- Keeps a bolt from squashing a thin-walled square tube in the frame of a small outdoor carrier.
- Tube: 15 mm outside, 1.5 mm wall, in 6063 aluminium.
- The datum is the outer face where the sleeve goes in. That wall may be opened as far as 9 mm; the far wall has only a clearance hole, 4.5 or 5.5 mm.
- M4 and M5 bolts both occur, and one sleeve should serve both. The smallest head is 7 mm across.
- Clamping force: up to 3 kN.
- It mustn't drop out while the frame is apart.
- 76 a year.

The sleeve must carry the clamping force past the near wall and set it down on the far one. So it goes in through an opened hole and stands on the inside of the far wall: 15 − 1.5 = 13.5 mm long, flush with the outer face.

A 5.5 mm bore clears M5 and also passes M4, whose 7 mm head still covers the bore. At 8 mm outside, the ring has 26.5 mm² and sees 3,000 / 26.5 = 113 MPa. Aluminium 6061-T6 takes that, and so does the 6063 wall beneath it. Under a 7 mm head only 14.7 mm² bears, which makes 204 MPa, still below the yield of about 240.

In an 8.1 mm hole the sleeve has a thin gap for epoxy, which keeps it in place. It is drilled and parted off the bar, then faced to length; a short one would let the tube's wall dish.

CAD program (FreeCAD, mm):

```python
"""Crush sleeve."""

import FreeCAD as App
import Part
from FreeCAD import Vector

TUBE = 15
TUBE_WALL = 1.5
SLEEVE_D = 8
CLEAR = {3: 3.4, 4: 4.5, 5: 5.5}

bore = CLEAR[5]
d = SLEEVE_D
length = TUBE - TUBE_WALL

sleeve = Part.makeCylinder(d / 2, length).cut(Part.makeCylinder(bore / 2, length))

result = sleeve
Part.show(result)
```
